Twenty-eight of these make the 9.8 mm stator core of a small outer-rotor motor, so 56,000 are needed a year.

- Rotor: 28 magnets, inner faces on 43.5 mm, turning at up to 2,160 rpm (504 Hz in the core).
- Post inside: 21.94 mm, with a round flute of 3.2 mm diameter centred on the 22 mm circle at 22.5° from a tooth. The core is glued to it along its whole bore, and must not turn on it.
- Winding: 24 coils in three phases, each of 19 turns of 0.45 mm wire, wound from outside through the slot mouths.
- Slots are lined with 0.15 mm of insulation.
- Output: 0.65 N m at 7.1 A.
- All pieces must line up when stacked.

At 504 Hz eddy losses matter, and they grow with the square of sheet thickness: 0.5 mm would double those of 0.35 mm. I stamp M270-35A, and 28 sheets give the 9.8 mm.

The teeth are 1.8 mm wide. At 1.8 T they carry enough flux for about 0.092 N m/A, which is 0.65 N m at 7.1 A. Each slot has about 17 mm² inside its lining for 38 wires, 6 mm² of copper, so winding stays easy. The slot mouth is 1.4 mm, or 1.1 mm once lined, more than twice the wire. The tooth tips widen to hold the coils and spread the flux. The 43 mm outside leaves a 0.25 mm air gap.

Inside the slots 2 mm of back iron remains, ample for half a tooth's flux. A 3 mm round nose in the 22 mm bore lines up the sheets on the stacking mandrel and then keys the core to the post's flute. The nose has 0.1 mm of play on each side there, which alone would let the core rock by half a degree each way; the glue in the bore stops that.

CAD program (FreeCAD, mm):

```python
"""Stator lamination."""

import math
import FreeCAD as App
import Part
from FreeCAD import Vector

BREAK = 0.2
POST_HOLES = 8
STATOR_D, STATOR_BORE, SLOT_ROOT_D, SLOTS = 43, 22, 26, 24
TOOTH_W, TOOTH_TIP, SLOT_MOUTH, SLOT_R = 1.8, 0.9, 1.4, 0.3
SHEET_T = 0.35
STATOR_KEY_D = 3
STATOR_KEY_ANGLE = 180 / POST_HOLES
Z = Vector(0, 0, 1)


def polar(radius, angle):
    return Vector(radius * math.cos(math.radians(angle)), radius * math.sin(math.radians(angle)), 0)


def slot_corners(coat=0):
    """One stator slot about +x, inside a coat, as x, y and corner radius; its mouth runs out past the rim."""
    half, tip = math.pi / SLOTS, STATOR_D / 2 - TOOTH_TIP - coat
    side = [(x, x * math.tan(half) - (TOOTH_W / 2 + coat) / math.cos(half), SLOT_R - coat) for x in (SLOT_ROOT_D / 2 + coat, tip)]
    side += [(tip + SLOT_R, SLOT_MOUTH / 2 - coat, 0), (STATOR_D / 2 + 0.5, SLOT_MOUTH / 2 - coat, 0)]
    return [(x, -y, r) for x, y, r in side] + side[::-1]


def stator_slots(coat=0):
    corners = slot_corners(coat)
    points = [Vector(x, y, 0) for x, y, _ in corners]
    slot = Part.Face(Part.makePolygon(points + points[:1])).extrude(Z * SHEET_T)
    rounded = [Vector(x, y, SHEET_T / 2) for x, y, r in corners if r]
    edges = [e for e in slot.Edges if any(e.CenterOfMass.distanceToPoint(p) < 1e-4 for p in rounded)]
    slot = slot.makeFillet(SLOT_R - coat, edges)
    return [slot.rotated(Vector(), Z, (i + 0.5) * 360 / SLOTS) for i in range(SLOTS)]


def stator_bore():
    """The nose lines the sheets up on the stacking mandrel, and keys the stator to its post."""
    radius, nose_r = STATOR_BORE / 2, STATOR_KEY_D / 2
    nose = Vector(radius, 0, 0)

    # the rounding touches the bore from inside and the nose from outside
    a, b = radius - BREAK, nose_r + BREAK
    angle = math.degrees(math.acos((a**2 + radius**2 - b**2) / (2 * a * radius)))
    centre = polar(a, angle)
    on_bore = polar(radius, angle)
    on_nose = nose + (centre - nose) * (nose_r / b)
    middle = centre + (on_bore + on_nose - centre * 2).normalize() * BREAK
    low_bore, low_middle, low_nose = [Vector(p.x, -p.y, 0) for p in (on_bore, middle, on_nose)]

    wire = Part.Wire([
        Part.Arc(on_bore, Vector(-radius, 0, 0), low_bore).toShape(),
        Part.Arc(low_bore, low_middle, low_nose).toShape(),
        Part.Arc(low_nose, Vector(radius - nose_r, 0, 0), on_nose).toShape(),
        Part.Arc(on_nose, middle, on_bore).toShape(),
    ])
    return Part.Face(wire).extrude(Z * SHEET_T).rotated(Vector(), Z, STATOR_KEY_ANGLE)


bore, slots = stator_bore(), stator_slots()
# turned half a pitch, so that the seam of the rim falls in a slot mouth
lamination = Part.makeCylinder(STATOR_D / 2, SHEET_T).rotated(Vector(), Z, 180 / SLOTS)
lamination = lamination.cut([bore] + slots)

result = lamination
Part.show(result)
```
